- Holds the pivot of a clapper inside a bronze bell. Datum: the pivot's axis, which runs parallel to the axis the bell swings on.
- Above: a machined flat seat, 74 mm across, 20 mm over the datum. It has two M6 threaded holes, 24 mm each side of centre along the pivot, threaded 12 mm deep.
- Pivot: a shoulder screw with a 10 mm shoulder 25 mm long and an M8 thread 13 mm long. It must not turn. A 4 mm thick locknut goes on its end.
- Clapper: an eye 24 mm in diameter and 16 mm wide, needing 0.5 to 1.5 mm of end float. It swings about 27° each way and weighs 0.8 kg.
- Repeated blows shake every joint.
- Condensation, and no repainting inside the bell.
- Yearly need: 60.

Rust inside a bell goes unseen, so the staple is 304 stainless steel. It is sawn from bright flat bar 25 mm thick, and its fork is milled.

The fork's gap is 17 mm, which gives the eye 1 mm of end float, and its root stands 2 mm above the eye. The cheeks are 7.5 mm thick and reach 10 mm below the pivot. One is reamed to 10 mm for the shoulder and the other tapped M8. The shoulder pulls up against the tapped cheek, so the screw is held at both ends and cannot turn. Its thread passes through far enough for the locknut.

The foot is 66 × 25 mm and 6 mm thick, and fits inside the round seat. Two countersunk M6 holes, 48 mm apart, fix it and line the pivot up with the swing. The countersinks keep the heads flush beside the fork.

CAD program (OpenSCAD, mm):

```openscad
// Crown staple.

$fn = 96;
eps = 0.01;

SCREW_X = 24;
FORK_W = 32;
FORK_GAP = 17;
FORK_T = 25;
FORK_END = -10;
FOOT_L = 66;
FORK_ROOT = 14;
FORK_TOP = 20;
SCREW_HOLE = 6.6;
PIN_D = 10;
PIN_M = 8;
SCREW_HEAD = 13.44;

cheek_w = (FORK_W - FORK_GAP) / 2;
cheek_x = (FORK_W + FORK_GAP) / 4;

module foot() {
    translate([-FOOT_L / 2, -FORK_T / 2, FORK_ROOT])
        cube([FOOT_L, FORK_T, FORK_TOP - FORK_ROOT]);
}

module cheeks() {
    for (x = [-cheek_x, cheek_x])
        translate([x - cheek_w / 2, -FORK_T / 2, FORK_END])
            cube([cheek_w, FORK_T, FORK_ROOT - FORK_END + eps]);
}

// 90 degree countersink, opening at z = 0 and narrowing upwards
module screw_hole() {
    translate([0, 0, -eps]) {
        cylinder(h = FORK_TOP - FORK_ROOT + 2 * eps, d = SCREW_HOLE);
        cylinder(h = SCREW_HEAD / 2 + eps, r1 = SCREW_HEAD / 2 + eps, r2 = 0);
    }
}

module staple() {
    difference() {
        union() {
            foot();
            cheeks();
        }

        // one cheek is reamed for the pin's shoulder, the other tapped
        rotate([0, 90, 0])
            cylinder(h = FORK_W / 2 + eps, d = PIN_D);
        rotate([0, -90, 0])
            cylinder(h = FORK_W / 2 + eps, d = PIN_M);

        // underside
        for (x = [-SCREW_X, SCREW_X])
            translate([x, 0, FORK_ROOT])
                screw_hole();
    }
}

staple();
```
